We need the four walls of a vacuum drying oven's chamber, 2,000 a year. Datum: the chamber's axis and its front edge.

- Inside, shelves 292 wide run with 2 play a side between guides that stand 4.5 off each side wall. The stack is 225 high, its top shelf's rim 14 high; keep at least 20 over it and 30 under it.
- A back plate closes the rear end, 305 behind the front edge. A flange surrounds the front 4 mm.
- Stiffening hoops, 3 thick, are welded round the outside, with front faces at 52, 137 and 222.
- Heater strips clamp on each wall outside, from 100 on one side of its centre to 110 on the other. Only their last 10 mm may stand off the wall, by up to 1.

Full vacuum inside, air outside, steel at 250 °C. The inside meets solvent vapour and is wiped clean.

The shelves set the width: 292 + 2 × (2 + 4.5) = 305. A height of 280 leaves 55 over and under the stack.

I use 304 stainless, which bears vapour and heat. One laser-cut sheet, with four rolled corners, needs only one welded seam. I put it along the top and grind it flush, so that a heater lies flat on it. The inside is polished.

The wall is 2.5 thick. Its widest bay between hoops is 82: 0.101 × 82² / (2 × 2.5²) = 54 MPa, under half of the 118 MPa proof stress when hot. At 2 mm it would be 85.

Inside corners have a radius of 36. That leaves 280 − 72 = 208 flat on the side walls, so only a heater's last 6 mm stands off the curve, by at most 0.5. The same corners leave room for the top shelf and are easy to wipe. The length is 305, cut square at both ends for the welds.

The model, in build123d:

```python
"""Vessel shell. One rolled sheet; its seam, along the top, is ground flush under the heater."""

from build123d import *

CHAMBER_W, CHAMBER_H, CHAMBER_D, CHAMBER_R = 305, 280, 305, 36
WALL = 2.5


def chamber_outline(out=0):
    """The chamber's section, grown by out all round."""
    with BuildSketch() as outline:
        RectangleRounded(CHAMBER_W + 2 * out, CHAMBER_H + 2 * out, CHAMBER_R + out)
    return outline.sketch


with BuildPart() as shell:
    with BuildSketch():
        add(chamber_outline(WALL))
        add(chamber_outline(), mode=Mode.SUBTRACT)
    extrude(amount=CHAMBER_D)

result = shell.part
```
